A satellite receiver on a mower's rear deck needs a lid that keeps rain, sun and hose jets off and lets radio signals through from above. With z = 0 at the lid's lower edge and the antenna's axis as centre, the base below offers a spigot of 76.8 mm radius up to z=6 with a ledge at z=0.5 for a 2 mm O-ring, and a floor at z=-15 through which four 4.2 mm screws come from below at radius 65.5, at 45° and every 90° from there. The receiver's round board has a radius of 57 mm and its parts reach z=9.5; one lid goes on each of 30,000 mowers a year.

Metal or a conductive filler would shield the antenna, so the lid is plain ASA, which also lasts in sunlight. The roof is 2.5 mm thick.

The outside is 162 mm across and 23.5 mm high. The top is flat out to a radius of 40 mm and then falls by 1 mm towards the rim, so water runs off. The roof's underside is at 21 mm, well above the receiver.

The rim's bore has a radius of 78.5 mm. Against the 76.8 mm spigot that leaves 1.7 mm for the 2 mm O-ring, a squeeze of 15 percent. A step at 3.2 mm keeps the ring from creeping upward.

Four bosses reach down from the roof to the base's floor. The screws enter them from below, so the top has no holes, and the bosses set the lid's height. They pass the board's edge with about 4 mm to spare. The mould parts at the rim and needs no slides.

The model, in CadQuery:

```python
"""Antenna cap."""

from math import cos, radians, sin, tan
import cadquery as cq


def polar(r, angle):
    return r * cos(radians(angle)), r * sin(radians(angle))


WALL = 2.5
RIB_DRAFT = 0.6
PILOT = {4.2: 3.4, 3.5: 2.8, 2.9: 2.4, 2.2: 1.8}  # for thread-forming screws
BOSS = {4.2: 8.4, 3.5: 7, 2.9: 6, 2.2: 4.6}
TAIL_Z = 213
ANTENNA_R = 81
ANTENNA_RIM = 230.5
ANTENNA_TOP = 254
ANTENNA_SCREWS = [polar(65.5, 45 + 90 * k) for k in range(4)]


def section(corners):
    """A half section (r, z), to be revolved about z."""
    points = [corner[:2] for corner in corners]
    sketch = cq.Sketch().polygon(points + points[:1])
    for corner in corners:
        if len(corner) == 3:
            r, z, radius = corner
            sketch = sketch.reset().vertices(cq.selectors.NearestToPointSelector((r, z, 0))).fillet(radius)
    return sketch.reset()


def sleeve(outer, inner, tip, root, at=(0, 0)):
    """A tube whose wall thickens from its tip to its root."""
    grow = abs(root - tip) * tan(radians(RIB_DRAFT))
    return (
        cq.Workplane("XZ")
        .polyline([(inner / 2, tip), (outer / 2, tip), (outer / 2 + grow, root), (inner / 2 - grow, root)])
        .close()
        .revolve(360, (0, 0, 0), (0, 1, 0))
        .translate((at[0], at[1], 0))
    )


def boss(screw, tip, root, at):
    return sleeve(BOSS[screw], PILOT[screw], tip, root, at)


def make_antenna_cap():
    top = ANTENNA_TOP - ANTENNA_RIM
    profile = section([(0, top), (40, top), (ANTENNA_R - 0.5, top - 1, 3.5), (ANTENNA_R, 0, 1), (ANTENNA_R - WALL + 0.4, 0), (ANTENNA_R - WALL, 0.6),
                       (ANTENNA_R - WALL - 0.05, 3.2), (ANTENNA_R - 3.7, 3.2), (ANTENNA_R - 3.9, top - 1 - WALL, 0.8), (40, top - WALL), (0, top - WALL)])
    cap = cq.Workplane("XZ").placeSketch(profile).revolve(360, (0, 0, 0), (0, 1, 0))
    for at in ANTENNA_SCREWS:
        cap = cap.union(boss(4.2, TAIL_Z + WALL - ANTENNA_RIM, top - WALL, at))
    return cap


result = make_antenna_cap()
```
